This piece joins a tiny servo's last gear mesh to the customer's arm. Heights are from the servo's base, on the output axis.

- Driver, 4.65 mm away at +X: 9 teeth, module 0.3, 25 degrees, shift 0.25, 3.42 mm over the tips, ending at 17.5. Reduction 2.44. Its wheel below can rise to 15.15.
- Sensor shaft from below: 1.2 mm, with a flat 0.4 mm from the axis above 16.7 that faces +X at neutral, ending at 17.9. It must turn with the gear without slip. Another gear runs loose on it and ends at 15.15; only this piece keeps that gear down, with 0.1 mm of float.
- Cover: bearing bore 4.24 mm from 17.9 to 18.6, in a sleeve 4.8 mm across; ceiling at 18.2; side room 3.6 mm in radius. Stop faces, from 17.6 up, stand 68 degrees either side of +X and must be met 97 degrees from neutral.
- Arm: 20 serrations, 3.7 over 3.3 mm, 1.4 mm self-tapping screw, 2.5 mm of grip above the cover.

Stall is 78 N mm, and damp air is possible. We need 200,000 a year.

One acetal moulding does it all, so no joint lies between teeth and arm. Acetal holds its strength in damp air, and the wheel uses the height there is: 22 teeth from 15.25 to 17.5 mm, 7.05 mm over the tips. A tooth carries 78 / 3.3 = 24 N at stall.

A recess from below, 1.2 mm deep round a 2.6 mm hub, leaves rim and hub both about 0.7 mm thick, so neither has a heavy lump to sink. The hub's end, at 15.25 mm, gives the loose gear below its 0.1 mm of float. The collar stays thick, (4.2 - 1.18) / 2 = 1.5 mm round the bore, and can sink; its mould is cut steel-safe and corrected from the first shots.

The bore is 0.02 mm tight on the shaft, with a matching flat at +X, and its floor at 17.9 mm stops the shaft's end. Above it a 4.2 mm collar runs in the cover with 0.04 mm of play.

The lug points to -X and is 30 degrees wide: 180 - 15 - 68 = 97 degrees to each stop. It is stepped to pass under the sleeve.

The spline ends at 21.7 mm, with a 1.15 mm hole for the screw.

The model, in FreeCAD:

```python
"""Output gear. Its origin lies on the axis, at the height of the servo's base."""

import math
import FreeCAD as App
import Part
from FreeCAD import Vector

DRAFT = 0.6
TIP = 21.7
SLOPE = math.tan(math.radians(DRAFT))
LEAD_IN = 0.1
FLOAT = 0.1
HUB_PRESS = 0.02
OUTPUT_TO_B = 4.65
TURRET_CEILING = 18.2
SLEEVE_D = 4.8
SLEEVE_FOOT = 17.9
LUG_ARC = 30
LUG_R = 3.5
POT_SHAFT, POT_FLAT, POT_FLAT_FOOT, POT_SHAFT_TOP = 1.2, 0.4, 16.7, 17.9
BACKLASH, TIP_PLAY = 0.025, 0.05


def involute(angle):
    return math.tan(angle) - angle


def mesh(module, pinion, wheel, distance, angle, shift, pinion_d, wheel_d):
    """The wheel that runs with a shifted pinion at that centre distance; pinion_d and wheel_d are measured over the tips."""
    alpha = math.radians(angle)
    working = math.acos(module * (pinion + wheel) / 2 * math.cos(alpha) / distance)
    shifts = (pinion + wheel) * (involute(working) - involute(alpha)) / (2 * math.tan(alpha))
    return module, wheel, shifts - shift, angle, wheel_d / 2, distance - pinion_d / 2 - TIP_PLAY


WHEEL_5 = mesh(0.3, 9, 22, OUTPUT_TO_B, 25, 0.25, 3.42, 7.05)
WHEEL_5_FOOT, WHEEL_5_TOP = 15.25, 17.5
COLLAR_D, COLLAR_TOP = 4.2, 18.75
SPLINE_D, SPLINE_ROOT, SPLINE_TEETH, SPLINE_LAND, SPLINE_CHAMFER = 3.7, 3.3, 20, 3, 0.16  # the land in degrees
SCREW_HOLE, SCREW_DEPTH = 1.15, 3.1  # for the arm's 1.4 mm self-tapping screw
HUB_D, RECESS_D, RECESS_DEPTH = 2.6, 4.4, 1.2
X, Z = Vector(1, 0, 0), Vector(0, 0, 1)


def polar(radius, degrees):
    return Vector(radius * math.cos(math.radians(degrees)), radius * math.sin(math.radians(degrees)), 0)


def polygon(points):
    return Part.Face(Part.makePolygon(points + points[:1]))


def profile(*points):
    """A face in the XZ plane."""
    return polygon([Vector(x, 0, z) for x, z in points])


def turned(*points):
    return profile(*points).revolve(Vector(0, 0, 0), Z, 360)


def prism(face, foot, top):
    return face.translated(Z * foot).extrude(Z * (top - foot))


def arc(a, b, c):
    return Part.Arc(a, b, c).toShape()


def spline(points):
    curve = Part.BSplineCurve()
    curve.interpolate(points)
    return curve.toShape()


def drafted_pin(d, long, lead_in=0, mouth=0):
    """A peg or core pin along +Z, d at its root, with a chamfered end or a flared mouth."""
    r, r_end = d / 2, d / 2 - long * SLOPE
    root = [(r + mouth, 0), (r, mouth)] if mouth else [(r, 0)]
    end = [(r_end, long - lead_in), (r_end - lead_in, long)] if lead_in else [(r_end, long)]
    return turned((0, 0), *root, *end, (0, long))


def bore(d, long):
    """A straight bore along +Z with its lead-in."""
    r, ease = d / 2, LEAD_IN / 2
    return turned((0, 0), (r + ease, 0), (r, ease), (r, long), (0, long))


def sector(r0, r1, middle, angle):
    a, b = middle - angle / 2, middle + angle / 2
    return Part.Face(Part.Wire([
        arc(polar(r0, a), polar(r0, middle), polar(r0, b)),
        Part.LineSegment(polar(r0, b), polar(r1, b)).toShape(),
        arc(polar(r1, b), polar(r1, middle), polar(r1, a)),
        Part.LineSegment(polar(r1, a), polar(r0, a)).toShape(),
    ]))


def toothed(teeth, gap_at):
    """A spur gear's outline, with a gap in the direction given."""
    m, z, shift, angle, tip, root = teeth
    pitch, alpha = 360 / z, math.radians(angle)
    base = m * z / 2 * math.cos(alpha)

    def half_tooth(r):
        return math.degrees((math.pi / 2 + 2 * shift * math.tan(alpha) - BACKLASH / m / 2) / z + involute(alpha) - involute(math.acos(base / r)))

    def under(r):
        """How low an arc dips that is tangent to both flanks of a gap at the radius r."""
        gap = math.radians(pitch / 2 - half_tooth(r))
        return r * (math.cos(gap) - math.sin(gap) * math.tan(math.pi / 4 - (gap + math.acos(base / r)) / 2))

    start = min((base + (tip - base) * k / 500 for k in range(500)), key=lambda r: abs(under(r) - root))
    flank = [(r, half_tooth(r)) for r in (start + (tip - start) * (k / 4) ** 1.5 for k in range(5))]
    first = gap_at + pitch / 2
    edges = []
    for a in (first + k * pitch for k in range(z)):
        edges += [
            spline([polar(r, a - half) for r, half in flank]),
            arc(polar(tip, a - flank[-1][1]), polar(tip, a), polar(tip, a + flank[-1][1])),
            spline([polar(r, a + half) for r, half in flank[::-1]]),
            arc(polar(start, a + flank[0][1]), polar(root, a + pitch / 2), polar(start, a + pitch - flank[0][1])),
        ]
    return Part.Face(Part.Wire(edges))


def d_bore():
    """The output gear's seat on the potentiometer's shaft: round where the shaft is bent most, then a flat with a ramp. The shaft's end stops on its floor."""
    flat, foot, top = POT_FLAT - HUB_PRESS / 2, POT_FLAT_FOOT + FLOAT, POT_SHAFT_TOP
    seat = bore(POT_SHAFT - HUB_PRESS, top - WHEEL_5_FOOT).translated(Z * WHEEL_5_FOOT)
    key = profile((flat + LEAD_IN, foot), (POT_SHAFT, foot), (POT_SHAFT, top), (flat, top), (flat, foot + LEAD_IN))
    return seat.cut(key.translated(Vector(0, -POT_SHAFT, 0)).extrude(Vector(0, 2 * POT_SHAFT, 0)))


gear = prism(toothed(WHEEL_5, gap_at=0), WHEEL_5_FOOT, WHEEL_5_TOP)
# cored from below, round a hub
gear = gear.cut(drafted_pin(RECESS_D, RECESS_DEPTH, LEAD_IN).translated(Z * WHEEL_5_FOOT))
hub = drafted_pin(HUB_D, RECESS_DEPTH, LEAD_IN / 2).rotated(Vector(0, 0, 0), X, 180)
gear = gear.fuse(hub.translated(Z * (WHEEL_5_FOOT + RECESS_DEPTH))).removeSplitter()
# stop lug, stepped to pass under the turret's sleeve
for inner, over in ((COLLAR_D / 4, SLEEVE_FOOT), (SLEEVE_D / 2 + FLOAT, TURRET_CEILING)):
    gear = gear.fuse(prism(sector(inner, LUG_R, 180, LUG_ARC), WHEEL_5_TOP, over - FLOAT)).removeSplitter()
# the collar that runs in the turret
collar = Part.makeCylinder(COLLAR_D / 2, COLLAR_TOP - WHEEL_5_TOP, Z * WHEEL_5_TOP)
collar = collar.makeChamfer(LEAD_IN, [e for e in collar.Edges if abs(e.CenterOfMass.z - COLLAR_TOP) < 1e-4])
gear = gear.fuse(collar).removeSplitter()
# spline for the arm: V serrations with a narrow land at crest and root
serrations = polygon([polar((SPLINE_ROOT if k % 2 else SPLINE_D) / 2, k * 180 / SPLINE_TEETH + side * SPLINE_LAND / 2) for k in range(2 * SPLINE_TEETH) for side in (-1, 1)])
gear = gear.fuse(prism(serrations, COLLAR_TOP, TIP)).removeSplitter()
gear = gear.cut(turned((SPLINE_D / 2 - SPLINE_CHAMFER, TIP), (SPLINE_D / 2 + SPLINE_CHAMFER, TIP), (SPLINE_D / 2 + SPLINE_CHAMFER, TIP - 2 * SPLINE_CHAMFER)))
screw_hole = drafted_pin(SCREW_HOLE, SCREW_DEPTH, mouth=LEAD_IN / 2).rotated(Vector(0, 0, 0), X, 180)
gear = gear.cut(screw_hole.translated(Z * TIP))
gear = gear.cut(d_bore())

result = gear.removeSplitter()
Part.show(result)
```
